Three posts hold up a ring-shaped deck inside a vacuum chamber. On the deck stand heat lamps and the track on which the wafer carriers roll.

The posts stand on the chamber's baseplate, 226 from its axis and 120° apart, over blind M8 threads 18 deep. The deck's underside is 205 above the baseplate and has a 6.6 hole over each post, for an M6 × 16 bolt that is bored through to vent the blind thread under it. The deck lifts off for cleaning; the posts stay.

Deck, track and carriers weigh about 15 kg, an estimate. If a carrier jams, the drive puts 6 N m on the deck about the chamber's axis: 6 / 0.226 / 3 = 9 N sideways on each post. The track should not visibly shift.

The bell jar comes down round all this with an inside radius of 247.5. Pressure falls to 5e-8 mbar, and parts reach 200 °C. No trapped air, no plating. 75 a year.

Each post is turned in one piece from 16 mm bright 304 bar, which needs no coating in vacuum. An M8 stud, 12 long, is part of it, so the post screws straight into the baseplate and its shoulder sets it upright. The length over the shoulder is 205, and an M6 thread in the top takes the deck's bolt.

The stud leaves 6 mm of its blind hole empty, and air caught there would bleed out for hours. A 2 mm bore runs up through the stud and meets a cross hole 4 above the shoulder, which lets it out at once.

The thread's relief, 6.2 across, is the weakest place. If it took the whole bending of a jammed carrier, it would see 9 × 205 / 23 = 80 MPa; in fact the tightened shoulder carries most of it. The 16 mm shank bends by 9 × 205³ / (3 × 193,000 × 3217) = 0.04 mm. At 226 from the axis its outside reaches 234, 13 clear of the jar.

The part in CadQuery (millimetres):

```python
"""Deck post."""

from math import copysign

import cadquery as cq

DECK_Z = 205
STUD_D = 8
VENT_D = 2


def stud_profile(d, pitch, tip, shoulder):
    """(r, z) of a turned thread, from its chamfered tip to the relief at its shoulder."""
    way, root, relief = copysign(1, shoulder - tip), round(d / 2 - 0.7 * pitch, 1), round(2 * pitch, 1)
    return [(root, tip), (d / 2, tip + way * (d / 2 - root)), (d / 2, shoulder - way * relief), (root, shoulder - way * relief), (root, shoulder)]


STUD_L = 12
d = 16
length = DECK_Z
tap = 6
stud = STUD_L

post = (
    cq.Workplane("XY")
    .circle(d / 2)
    .extrude(length)
    .faces(">Z")
    .workplane()
    .hole(tap, 3 * tap)
)
thread = (
    cq.Workplane("XZ")
    .polyline([(0, -stud), *stud_profile(STUD_D, 1.25, -stud, 0), (0, 0)])
    .close()
    .revolve(360, (0, 0), (0, 1))
)
vent = cq.Workplane("XY", origin=(0, 0, -stud)).circle(VENT_D / 2).extrude(stud + 6)
side_vent = cq.Workplane("YZ").center(0, 4).circle(VENT_D / 2).extrude(d)

result = post.union(thread).cut(vent).cut(side_vent)
```
